A motor cup moves up and down through the floor of a mower's sealed body. Close the ring-shaped gap round it.

- Lower end: a fixed collar, 87 across and 7 high, with a ridge of 0.25 near its top
- Upper end: the moving cup, 76.5 across, with 7 mm of height under its flange and a ridge of 0.8 at the lower end of that
- Distance from the floor to the flange: 21 at the lowest position, 81 at the highest, in mm
- Inside, the cup's wall takes up to 76.6 across; outside, parts begin at a radius of 60
- Moves a few times a week, at 3 mm/s
- Grass sap, water, sun-warmed air, light frost
- Must not pull the necks off at full stretch; 10,000 a year

Both ends of the travel fix the folds. The two necks take 14 mm, so 7 mm remain for the folded part at the bottom and 67 at the top.

Three folds have six flanks. Along their slope these measure about 91 mm in all, so at full height they only straighten and the rubber isn't stretched. Flattened, they are 1 to 1.35 mm thick and add up to 6.9 mm, which just fits. A thicker wall would lift the cup off its lowest position.

The folds run between an inner radius of 40.5, 2 mm clear of the cup, and an outer one of 57.3. EPDM stays supple in frost and stands weather and water.

The necks are 2 mm thick, with bores of 86.6 and 76.2, slightly under what they sit on. Each has a groove for its ridge, so that a tie drawn round it can't slide off. It is pressed round a mandrel, then blown and stripped off it.

The part in CadQuery (millimetres):

```python
"""Bellows."""

import cadquery as cq

CHASSIS_WALL = 3
CUT_HEIGHT = 60
FLOOR_HIGH = 122
DECK = FLOOR_HIGH + CHASSIS_WALL
CUP_Z = 29
CUP_H = 91
CUP_FLANGE = 4
CUP_R = 37.4
WELL_R, WELL_COLLAR, BELLOWS_R, CUFF_WALL, FOLDS = 40.5, 7, 57.3, 2, 3
BEAD, BARB, BEAD_L = 0.8, 0.25, 2.2  # each cuff is tied behind one: a bead on the cup, and on the tub's collar a barb as high as its mould can strip
BELLOWS_L = CUT_HEIGHT + CUP_Z + CUP_H - CUP_FLANGE - DECK
CUFFS = (WELL_R + CHASSIS_WALL - 0.2, CUP_R + 0.7)  # inner radii, on the tub's collar and on the cup


def turned(*profile):
    """The (r, z) outline revolved about z."""
    return cq.Workplane("XZ").polyline(profile).close().revolve(360, (0, 0, 0), (0, 1, 0)).clean()


def bellows_line(wall=0.0):
    """The inner face of the bellows from the tub to the cup, or with wall its outer face: (r, z). Each cuff has a groove for its bead."""
    step, flank = (BELLOWS_L - 2 * WELL_COLLAR) / (2 * FOLDS), (wall + BEAD) * bool(wall)
    cuff = lambda high: ((wall, 0), (wall, WELL_COLLAR - BEAD_L), (wall + high, WELL_COLLAR - BEAD_L + high), (wall + high, WELL_COLLAR - high), (flank, WELL_COLLAR))
    folds = [((BELLOWS_R - CUFF_WALL - BEAD if k % 2 else WELL_R) + flank, WELL_COLLAR + k * step) for k in range(1, 2 * FOLDS)]
    return [*((CUFFS[0] + r, z) for r, z in cuff(BEAD if wall else BARB)), *folds, *((CUFFS[1] + r, BELLOWS_L - z) for r, z in cuff(BEAD)[::-1])]


result = turned(*bellows_line(CUFF_WALL), *bellows_line()[::-1])
```
